A small shaft takes the belt drive of a robot's wrist into a strain wave reducer. Positions run along the shaft's axis, from the wrist centre outward.

- Ball bearing 5 × 11 × 5 from 20.5 to 25.5.
- The reducer's output has a 10 mm bore, which the shaft passes between 26 and 46.
- Wave generator from 46 to 56: bore 8 N7, with a flat 3.52 mm from the axis between 46 and 53 only; the rest of the bore is round. It goes on from the inner end.
- Ball bearing 8 × 16 × 5 from 59 to 64.
- Belt pulley, bore 8, hub from 64 to 78, driven by a key 2 × 2 × 8 and held by an M3 end screw with a washer.
- Torque 0.76 Nm at peak, 5070 rpm, thrust 44 N either way.
- The reducer is filled with grease.
- 600 a year.

Everything hangs on one collar, 10 mm across, from 56 to 59. The wave generator is pushed up to its inner side, and the larger bearing's inner ring rests on its outer side, so outward thrust passes straight through it. Inward thrust goes through the generator's press fit into the shaft, and on to the small bearing.

From there the shaft steps down inward: 8 mm for the generator, 6.5 for the neck, 5 for the small bearing. The generator can slide on over the thinner steps, the neck clears the reducer's bore by 1.7 mm, and its end is a shoulder for the small bearing.

Outward, the 8 mm end stops at 77.5, half a millimetre short of the pulley's hub. The end screw therefore clamps pulley and bearing against the collar.

Torque is light: at the keyseat, where 6.8 mm is left, shear is about 12 MPa. C45, turned from bar, does that unhardened. The bearing seats are ground to k5, and so is the generator's, which gives its press fit 5 to 26 µm of interference. A flat 3.5 mm from the axis drives the generator.

The model, in OpenSCAD:

```openscad
// J5 input shaft.

$fn = 96;
eps = 0.01;

PITCH = 0.5;  // M3, ISO 261
DRILL_POINT = 140;  // degrees
TAP_RUNOUT = 2;  // pitches
PULLEY_Z = 64;
J5_RING_Z = 56;
PILOT_BEARING_Z = 20.5;
SHAFT_FIT = 8.006;
SHAFT_COLLAR = 10;
SHAFT_FLAT = 3.5;
PILOT_FIT = 5.005;  // k5
// DIN 6885 A 2x2x8; its start is measured from the hub's end
KEY = 2;
KEY_LENGTH = 8;
KEY_FLOOR = 2.8;
KEY_START = 3;
HUB_LENGTH = 14;
PULLEY_END = PULLEY_Z + HUB_LENGTH - 0.5;
SHOULDER = 6.5;
EDGE = 0.3;

// A machined rectangle in the +Y side, from corner lo to corner hi in x and z.
module pocket(top, floor_y, lo, hi, r) {
    translate([0, top, 0])
        rotate([90, 0, 0])
            linear_extrude(top - floor_y)
                translate(lo + [r, r])
                    offset(r)
                        square(hi - lo - 2 * [r, r]);
}

module keyseat(hub) {
    pocket(5, KEY_FLOOR,
           [-KEY / 2, hub + KEY_START],
           [KEY / 2, hub + KEY_START + KEY_LENGTH],
           KEY / 2 - 0.02);
}

// A blind tapped hole, down from the origin.
module tap(d, depth) {
    pilot = d - PITCH;
    end = depth + TAP_RUNOUT * PITCH;
    rotate_extrude()
        polygon([
            [0, eps],
            [d / 2, eps],
            [d / 2, -depth],
            [pilot / 2, -depth],
            [pilot / 2, -end],
            [0, -end - pilot / 2 / tan(DRILL_POINT / 2)]
        ]);
}

// The turned shaft, with its square corners chamfered.
module blank() {
    pilot_end = PILOT_BEARING_Z + 5;
    seat = J5_RING_Z - 10;
    collar_end = PULLEY_Z - 5;
    rotate_extrude()
        polygon([
            [0, PILOT_BEARING_Z],
            [PILOT_FIT / 2 - EDGE, PILOT_BEARING_Z],
            [PILOT_FIT / 2, PILOT_BEARING_Z + EDGE],
            [PILOT_FIT / 2, pilot_end],
            [SHOULDER / 2 - EDGE, pilot_end],
            [SHOULDER / 2, pilot_end + EDGE],
            [SHOULDER / 2, seat],
            [SHAFT_FIT / 2 - EDGE, seat],
            [SHAFT_FIT / 2, seat + EDGE],
            [SHAFT_FIT / 2, J5_RING_Z],
            [SHAFT_COLLAR / 2 - EDGE, J5_RING_Z],
            [SHAFT_COLLAR / 2, J5_RING_Z + EDGE],
            [SHAFT_COLLAR / 2, collar_end - EDGE],
            [SHAFT_COLLAR / 2 - EDGE, collar_end],
            [SHAFT_FIT / 2, collar_end],
            [SHAFT_FIT / 2, PULLEY_END - EDGE],
            [SHAFT_FIT / 2 - EDGE, PULLEY_END],
            [0, PULLEY_END]
        ]);
}

difference() {
    blank();

    // generator flat
    pocket(5, SHAFT_FLAT, [-10, J5_RING_Z - 15], [10, J5_RING_Z - 1], 4.5);

    // pulley keyseat
    keyseat(PULLEY_Z);

    // pulley end thread
    translate([0, 0, PULLEY_END])
        tap(3, 8);
}
```
